Eight small clamps a year hold an upright 56 mm square aluminium profile flat against two mounting plates in an indoor robot. Taking the plate's face and the profile's flank as datums, the flank has a groove 3.5 mm wide and 2.5 mm deep whose near wall is 7 mm above the plate, and the plate offers two M4 threads, 24 mm apart and 7 mm out from the flank, with its edge at 14 mm. A guide block passes 12 mm above the plate, and each clamp must resist 80 N along the profile and 500 N pulling it off.

The clamp works as a lever. Its nose, 3 mm thick, reaches 2.2 mm into the groove and bears on the near wall. On the far side it stands on a heel 2.5 mm wide, because the rest of the underside is relieved by 0.5 mm. Tightening the screws between them therefore presses the nose down instead of seating the whole clamp on the plate.

With the screws 8.1 mm from the nose's middle and 5.25 mm from the heel's, the nose gets 5.25 / 13.35 = 39% of their pull. At 2 kN a screw that is about 1.6 kN, well above 500 N, and friction at 0.15 holds 240 N along the profile.

Height is limited to 10 mm, so the M4 heads are sunk 4 mm and lie flush below the passing block. A 44 mm length of 6061-T6 is milled to the stepped section.

The part in CadQuery (millimetres):

```python
"""Profile clamp. Stepped clamp; it stands on its heel, so the screws press its nose into the profile's rear groove.
The plate's face is Y = 0 and the screws stand on X = 0, so the profile's flank lies at X = -7."""

import cadquery as cq

BOTH = (-1, 1)
CLEAR = {3: 3.4, 4: 4.5, 5: 5.5, 6: 6.6, 8: 9}
COUNTERBORE = {3: 6.2, 4: 7.8, 5: 9.5, 6: 11, 8: 14}
SECTION = 56
HALF = SECTION / 2
GROOVE_AT = 19.25
GROOVE_W = 3.5
CLAMP_L = 44
CLAMP_SCREW = (35, 12)

nose = HALF - GROOVE_AT - GROOVE_W / 2
clamp = (
    cq.Workplane("XY")
    .polyline([
        (4, 0), (6.5, 0), (6.5, 10), (-9.2, 10),
        (-9.2, nose), (-6.8, nose), (-6.8, 0.5), (4, 0.5),
    ])
    .close()
    .extrude(CLAMP_L / 2, both=True)
    .copyWorkplane(cq.Workplane("ZX", origin=(0, 10, 0)))
    .pushPoints([(s * CLAMP_SCREW[1], 0) for s in BOTH])
    .cboreHole(CLEAR[4], COUNTERBORE[4], 4)
)

result = clamp
```
